- The still half of a ball ramp that closes a clutch with 7.6 kN.
- Datum: shaft axis and the ring's front face.
- Three 12 mm balls run on a radius of 36 mm. With the clutch open their centres lie 3.25 mm ahead of the datum, and 90, 210 and 330 degrees clockwise from the slot below, seen from behind. Each rolls 44 degrees anticlockwise, and this ring must push it 1.65 mm forward on the way.
- Behind, 8 mm from the datum: a thrust bearing race, 58 to 77.8 mm across.
- Three housing pads on a 90.15 mm circle centre the ring. A housing slot straight below, 14.4 mm wide and ending 64 mm from the axis, takes the 16.3 N·m of ramp torque.
- The ring holds an oil gutter by a 6.4 mm tube passing through at radius 45.5 mm and a 3.2 mm stud, 3 mm long, at radius 33 mm. They lie 124 and 147 degrees clockwise from the slot, seen from behind.
- Parts spinning inside are up to 55.2 mm across.
- Oil; 150,000 a year.

Each ball carries 2.5 kN on a small spot, so the grooves must be hard and true. I sinter the ring, mill the grooves, then harden it and grind the back. The grooves have a radius of 6.15 mm, slightly more than the ball's, so the contact stays off their edges. They are 2.8 mm deep where the clutch is open and rise by 1.65 mm over 44 degrees. More than 5 mm of steel remains beneath them.

The ring is 90 mm across, an easy fit between the pads, with a 58 mm bore that clears what spins inside.

An arm 13.6 mm wide reaches down to 62 mm from the axis. It meets the slot about 55 mm out, so the torque loads it with only some 300 N.

The gutter's tube lies at the ring's edge, so a small ear surrounds its 6.6 mm hole. The stud gets a blind hole, 3.4 mm wide and 4 mm deep, between two grooves.

The part in FreeCAD (millimetres):

```python
"""Fixed ramp ring.

The origin is on the shaft axis in the balls' middle plane with the clutch open, 3.25 mm ahead of the ring's front face.
z points rearward and y down, along the arm.
"""

from math import cos, hypot, radians, sin
import FreeCAD as App
import Part
from FreeCAD import Vector


def polar(r, angle):
    return r * cos(radians(angle)), r * sin(radians(angle))


RAMP_T = 8
RAMP_D = 90
RAMP_BORE = 58
RAMP_GAP = 6.5
BALL_D, BALL_R, RAMP_LEAD, RAMP_ARC = 12, 36, 13.5, 44  # both rings' grooves together lift by the 1.5 stroke, 0.6 of squeeze and 1.2 for wear; this ring's give half
GROOVE_R = 6.15  # wider than the balls, which so run clear of the grooves' edges
ARM_W = 13.6
ARM_R = 62
TUBE_R = 45.5
TUBE_AT = 34
TUBE_D = 6.4
STUD_R, STUD_AT, STUD_HOLE, STUD_DEPTH = 33, 57, 3.4, 4  # a stud in the fixed ring keeps the nozzle clear of what spins


def drilled(d, start, depth):
    """A blind hole with its drill point."""
    hole = Part.makeCylinder(d / 2, depth, Vector(0, 0, start))
    point = Part.makeCone(d / 2, 0, 0.182 * d, Vector(0, 0, start + depth))
    return hole.fuse(point)


def ramp_groove():
    """A helical groove about the balls' middle plane."""
    path = (
        Part.makeHelix(RAMP_LEAD, RAMP_LEAD * RAMP_ARC / 360, BALL_R)
        .mirror(Vector(0, 0, 0), Vector(0, 0, 1))
        .translated(Vector(0, 0, BALL_D / 2 + 0.02 - GROOVE_R))
        .Edges[0]
    )
    start, end = path.valueAt(path.FirstParameter), path.valueAt(path.LastParameter)
    profile = Part.Wire(Part.makeCircle(GROOVE_R, start, path.tangentAt(path.FirstParameter)))
    groove = Part.Wire(path).makePipeShell([profile], True, True)
    ends = [Part.makeSphere(GROOVE_R + 0.02, p) for p in (start, end)]
    return groove.fuse(ends)


def fixed_ring_blank():
    """Its arm takes the ramps' torque, and its ear holds the gutter's tube."""
    front = Vector(0, 0, RAMP_GAP / 2)
    tube = Vector(*polar(TUBE_R, -TUBE_AT), RAMP_GAP / 2)

    def is_corner(edge):
        if edge.BoundBox.ZLength < RAMP_T / 2:
            return False
        c = edge.CenterOfMass
        return c.y > 1 or c.y < -1 and hypot(c.x, c.y) < RAMP_D / 2 + 0.1

    disc = Part.makeCylinder(RAMP_D / 2, RAMP_T, front)
    arm = Part.makeBox(ARM_W, ARM_R, RAMP_T, Vector(-ARM_W / 2, 0, RAMP_GAP / 2))
    ear = Part.makeCylinder((TUBE_D + 4.4) / 2, RAMP_T, tube)
    blank = disc.fuse([arm, ear]).removeSplitter()
    blank = blank.makeFillet(3, [e for e in blank.Edges if is_corner(e)])
    blank = blank.cut(Part.makeCylinder(RAMP_BORE / 2, RAMP_T, front))
    return blank.cut(Part.makeCylinder((TUBE_D + 0.2) / 2, RAMP_T, tube))


ring = fixed_ring_blank()
groove = ramp_groove()
for k in range(3):
    ring = ring.cut(groove.rotated(Vector(0, 0, 0), Vector(0, 0, 1), 120 * k))
stud_hole = drilled(STUD_HOLE, RAMP_GAP / 2, STUD_DEPTH)
ring = ring.cut(stud_hole.translated(Vector(*polar(STUD_R, -STUD_AT), 0)))

result = ring.removeSplitter()
Part.show(result)
```
